Seal the joint between a servomotor's flat end shield and its encoder cover against dust and water jets, at up to about 110 °C. From the motor's axis, both are 59.8 mm square at the joint, with R6 corner flutes whose walls lie 19.6 mm off each centre plane. Four M3 cover screws pass through on a 63 mm circle at 32° and every 90° on. Four M3 screw heads, 5.5 mm across, stand on the shield on the same circle at 58° and every 90° on. The shield rises in a step inside 24.1 mm radius. The cover is hollow inside 27.2 mm radius, with bays reaching 27.6 mm at the flats. Yearly need: 30,000.

The joint is flat and its outline irregular, which suits a gasket cut from sheet on a steel-rule die. NBR stands oil and water; 110 °C is near its limit, so ageing needs a test.

The sheet is 0.5 mm thick and is meant to be squeezed to 0.4 mm, or 20%. The outline stays about 0.2 mm inside that of both parts, to leave the rubber room to spread. Along the flats the cover presses on a band 2.1 mm wide, which at 20% squeeze spreads by 2.1 x (0.5 / 0.4 - 1) / 2 = 0.26 mm a side, so the rubber ends flush with the edge or slightly proud of it. The seal doesn't suffer, but the rubber shows. Four 3.2 mm holes on the cover screws locate it. Round each shield screw head a notch of 3.2 mm radius, open to the outside, gives 0.45 mm of clearance and leaves the head outside the seal.

The 49 mm bore clears the shield's step by 0.4 mm. Inside the notches the ring is still 3.8 mm wide, which keeps it easy to handle, though the cover presses on only the outer 1.1 mm there.

CAD program (CadQuery, mm):

```python
"""Cover gasket."""

import math
import cadquery as cq

FRAME = 60
HALF = FRAME / 2
FLUTE, FLUTE_R, LOBE_R = 19.7, 6, 1.2  # corner flutes let the mounting bolts pass
TIE_PCD, TIE_ANGLE = 63, 58  # end cap screws; the cover screws take the other four lobes
NOTCH_R = 3.2
GASKET_T = 0.5
GASKET_INSET = 0.3
GASKET_BORE = 49


def polar(radius, degrees):
    return radius * math.cos(math.radians(degrees)), radius * math.sin(math.radians(degrees))


def four(radius, first):
    return [polar(radius, first + 90 * k) for k in range(4)]


COVER_TIES = four(TIE_PCD / 2, 90 - TIE_ANGLE)


def fluted(inset=0.0):
    """The motor body's section: a square with a flute at each corner."""
    flat, flute = HALF - inset, FLUTE - inset
    return (
        cq.Workplane("XY")
        .rect(2 * flat, 2 * flute)
        .extrude(GASKET_T)
        .union(cq.Workplane("XY").rect(2 * flute, 2 * flat).extrude(GASKET_T))
        .edges("|Z")
        .filter(lambda e: e.Center().Length > HALF)
        .fillet(LOBE_R)
        .edges("|Z")
        .filter(lambda e: e.Center().Length < HALF)
        .fillet(FLUTE_R + inset)
    )


def lobe_notch(centre):
    """The room for a screw head that takes the whole lobe away."""
    x, y = centre
    return (
        cq.Workplane("XY")
        .rect(12, 12, centered=False)
        .extrude(GASKET_T)
        .edges("|Z and <X and <Y")
        .fillet(NOTCH_R)
        .translate((x - NOTCH_R, y - NOTCH_R, 0))
    )


gasket = fluted(GASKET_INSET)

notch = lobe_notch(polar(TIE_PCD / 2, TIE_ANGLE))
for k in range(4):
    gasket = gasket.cut(notch.rotate((0, 0, 0), (0, 0, 1), 90 * k))

result = (
    gasket.faces(">Z")
    .workplane(origin=(0, 0, 0))
    .hole(GASKET_BORE)
    .pushPoints(COVER_TIES)
    .hole(3.2)
)
```
